A robot's drive wheel has its motor inside the hub. The part wanted is the fixed member that holds the motor's stator and carries the turning wheel on a suspension arm. Measure z outward from the tyre's middle.

- Two 6003 bearings (17 × 35 × 10) lie at z −22 to −12 and z 12 to 22.
- The stator's hub, 19 mm bore, sits between z 1 and 11.
- A shaft seal (17 × 30 × 5) turns with the wheel, and its lip rubs on this part between z −27.2 and −22.2.
- The arm grips from above and below at z −60, over a width of 30 mm, in a slot 17.2 mm wide and 13.5 mm deep, which a flat clamp closes.
- Three motor cores of 2.2 mm and a 4 mm encoder lead start beside the stator near z −5 and must leave at the inboard end without touching the wheel.

Loads are 660 N upward at the tyre and 15 N m of motor torque, which must reach the arm without slip. Build 6,000 a year.

Everything here is round except the grip, so I turn it from C45 bar, 102 mm long, and mill the rest.

The bearing seats are 17 mm and ground, and so is the seal's track beside the inner one. A 21 mm collar between them stops the inner bearing and the stator's hub. The hub's seat is knurled to 19.05 mm, so that a press fit carries the torque. The outer shoulder stands 0.2 mm back, which lets that bearing float.

At the arm two flats, 14 mm apart and 31 mm long, take the torque by shape. A 10 mm bore runs in from the inboard end. It meets a 9 × 11 mm slot in the collar, where the section is thickest, and the four leads pass through both.

The flats' outer end is the weakest place: 660 N × 44.5 mm = 29 N m over 353 mm³, or 83 MPa. That is well under the steel's yield.

CAD program (build123d, mm):

```python
"""Axle."""

import math
from collections import namedtuple
from build123d import *

SIDES = (1, -1)
TRACK = 440
LINK_X = 160
BLOCK_WIDE = 30
BEARING_BORE = 17
BEARING_WIDE = 10
BEARING_Z = 12
BEARING_FLOAT = 0.2
AXLE_END, AXLE_BORE, AXLE_FLATS, AXLE_COLLAR, AXLE_SEAT, HUB_FACE = -80, 10, 14, 21, 19, 1
AXLE_FLAT_Z = LINK_X - TRACK / 2
CABLE_SLOT_Z, CABLE_SLOT_LONG, CABLE_SLOT_WIDE = -5.5, 11, 9
UP = (0, 0, 1)
Drilled = namedtuple("Drilled", "at along d depth tap tap_depth ream countersink", defaults=(0, 0, 0, 0))


def tan(degrees):
    return math.tan(math.radians(degrees))


def sin(degrees):
    return math.sin(math.radians(degrees))


def aimed(at, way):
    """The place whose z axis points that way."""
    return Plane(at, z_dir=way).location


def turns(points):
    """Each corner of a polygon: its place, its radius, the ways back and on, and half its angle."""
    for before, corner, after in zip(points[-1:] + points[:-1], points, points[1:] + points[:1]):
        at = Vector(*corner[:2])
        back, on = (Vector(*before[:2]) - at).normalized(), (Vector(*after[:2]) - at).normalized()
        yield at, corner[2] if len(corner) > 2 else 0, back, on, back.get_angle(on) / 2


def outline(points):
    """A polygon whose corners (u, v, radius) are rounded."""
    ends = [(at + back * (r / tan(half)), r and at + (back + on).normalized() * (r / sin(half) - r), at + on * (r / tan(half))) for at, r, back, on, half in turns(points)]
    edges = []
    for (start, middle, end), (following, _, _) in zip(ends, ends[1:] + ends[:1]):
        if isinstance(middle, Vector):
            edges.append(Edge.make_three_point_arc(start, middle, end))
        if (following - end).length > 1e-6:
            edges.append(Edge.make_line(end, following))
    return Face(Wire(edges))


def block(x0, x1, y0, y1, z0, z1):
    return Solid.make_box(abs(x1 - x0), abs(y1 - y0), abs(z1 - z0), Plane((min(x0, x1), min(y0, y1), min(z0, z1))))


def turned(points):
    """A half section (r, z), revolved about z."""
    return Solid.revolve(Plane.XZ * outline(points), 360, Axis.Z)


def drilled(holes):
    """The metal that these holes take away."""
    solids = []
    for hole in holes:
        r, tip = (hole.ream or hole.d) / 2, hole.d / 2 / tan(59)
        mouth = [(hole.tap / 2, -0.2), (hole.tap / 2, hole.tap_depth), (r, hole.tap_depth)] if hole.tap else [(r, -0.2)]
        if hole.countersink:
            mouth = [(hole.countersink / 2 + 0.2, -0.2), (r, hole.countersink / 2 - r)]
        solids.append(aimed(hole.at, hole.along) * turned([(0, -0.2), *mouth, (r, hole.depth - tip), (0, hole.depth)]))
    return solids


AXLE_TIP, AXLE_BORE_DEEP, AXLE_SHOULDER = BEARING_Z + BEARING_WIDE, 83, BEARING_Z - BEARING_FLOAT
KNURL_R = AXLE_SEAT / 2 + 0.025  # the hub's seat is knurled: it takes the motor's torque
AXLE_SECTION = [(BEARING_BORE / 2 - 0.6, AXLE_END), (BEARING_BORE / 2, AXLE_END + 0.6), (BEARING_BORE / 2, -BEARING_Z), (AXLE_COLLAR / 2, -BEARING_Z), (AXLE_COLLAR / 2, HUB_FACE),
                (KNURL_R, HUB_FACE), (KNURL_R, AXLE_SHOULDER - 0.4), (AXLE_SEAT / 2 - 0.3, AXLE_SHOULDER), (BEARING_BORE / 2, AXLE_SHOULDER),
                (BEARING_BORE / 2, AXLE_TIP - 0.6), (BEARING_BORE / 2 - 0.6, AXLE_TIP)]
AXLE_FLAT_LONG = BLOCK_WIDE + 1

with BuildPart() as axle:
    add(turned([(0, AXLE_END), *AXLE_SECTION, (0, AXLE_TIP)]))
    add(drilled([Drilled((0, 0, AXLE_END), UP, AXLE_BORE, AXLE_BORE_DEEP)]), mode=Mode.SUBTRACT)
    add([block(-12, 12, up * AXLE_FLATS / 2, up * 12, AXLE_FLAT_Z - AXLE_FLAT_LONG / 2, AXLE_FLAT_Z + AXLE_FLAT_LONG / 2) for up in SIDES], mode=Mode.SUBTRACT)
    with BuildSketch(Plane.XZ):
        with Locations((0, CABLE_SLOT_Z)):
            SlotOverall(CABLE_SLOT_LONG, CABLE_SLOT_WIDE, rotation=90)
    extrude(amount=-AXLE_COLLAR, mode=Mode.SUBTRACT)

result = axle.part
```
